A steel switchgear cabinet, 1000 mm wide and about 300 kg, stands on a floor and needs a member that joins its two sides at the foot, closes the gap there and takes the anchors. The same piece serves front and rear, so 80 are needed a year. Take the cabinet's middle, the floor and the outer face as datum. The sides are 2 mm sheet with outer faces at ±500 and flanges turned 30 mm inward along the face. The floor has M8 threads at ±410, 27 mm in, for bolts with 18 mm flanges. A cover lies on the front from 46 mm above the floor, held by 6.3 mm tapping screws at ±205, 71 mm up. Braking on a lorry puts 590 N across each anchor.

One folded piece of 2 mm DC01 does the closing, joining and anchoring. It is laser-cut, bent, welded in and powder-coated with the cabinet, so it needs no tool of its own.

The face is 940 mm wide, which fills the space between the side flanges flush. It is 96 mm high, so 25 mm of sheet stands above the cover's screws. Their 5 mm pilot holes let the screws cut their own threads.

The bottom flange is 45 mm deep, and an 18 mm bolt flange sits flat on it. Behind the side flanges it widens to 996 mm and turns up in tabs 48 mm high. These lap on the insides of the cabinet's sides and give the welds a flat seat.

The anchor holes are 9 mm. At 590 N the sheet bears 590 / (8 x 2) = 37 MPa. How the flange stands the lift when a tall cabinet rocks is still to be tested.

The part in OpenSCAD (millimetres):

```openscad
// Cubicle plinth.

$fn = 96;

SIDES = [-1, 1];
CLEAR_8 = 9;
PILOT_6_3 = 5;  // in sheet
SHEET = 2;
BEND = 2.5;  // inside radius
FOLD = SHEET + BEND;
SKID_H = 100;
FLOOR_T = 4;
FLOOR = SKID_H + FLOOR_T;
STILE = 30;
WELD_TAB = 48;
PLINTH_TOP = 200;
PLINTH_D = 45;
ANCHOR_Y = 27;
COVER_SCREW_X = 205;
CUBICLE_W = 1000;

w = CUBICLE_W;
screws_z = 175;
eps = 0.1;

// A rectangle with its corner at the origin rounded.
module rounded_corner(size, r) {
    hull() {
        translate([r, r]) circle(r);
        translate([r, 0]) square([size.x - r, size.y]);
        translate([0, r]) square([size.x, size.y - r]);
    }
}

// The section of sheet bent once, with its outer faces on the axes.
module strip(size) {
    difference() {
        rounded_corner(size, FOLD);
        translate([SHEET, SHEET]) rounded_corner(size, BEND);
    }
}

// The lower rim runs on behind the stiles and turns up to lap on the sides.
module weld_tabs(w, depth) {
    x = w / 2 - SHEET;
    translate([0, depth, 0])
        rotate([90, 0, 0])
            linear_extrude(depth - FOLD - SHEET)
                union() {
                    translate([-x, 0]) strip([x, WELD_TAB]);
                    mirror([1, 0]) translate([-x, 0]) strip([x, WELD_TAB]);
                }
}

difference() {
    union() {
        rotate([90, 0, 90])
            linear_extrude(w - 2 * STILE, center = true)
                strip([PLINTH_D, PLINTH_TOP - FLOOR]);
        weld_tabs(w, PLINTH_D);
    }
    for (side = SIDES) {
        // cover screws
        translate([side * COVER_SCREW_X, -eps, screws_z - FLOOR])
            rotate([-90, 0, 0])
                cylinder(d = PILOT_6_3, h = SHEET + 2 * eps);
        // anchors
        translate([side * (w / 2 - 90), ANCHOR_Y, -eps])
            cylinder(d = CLEAR_8, h = SHEET + 2 * eps);
    }
}
```
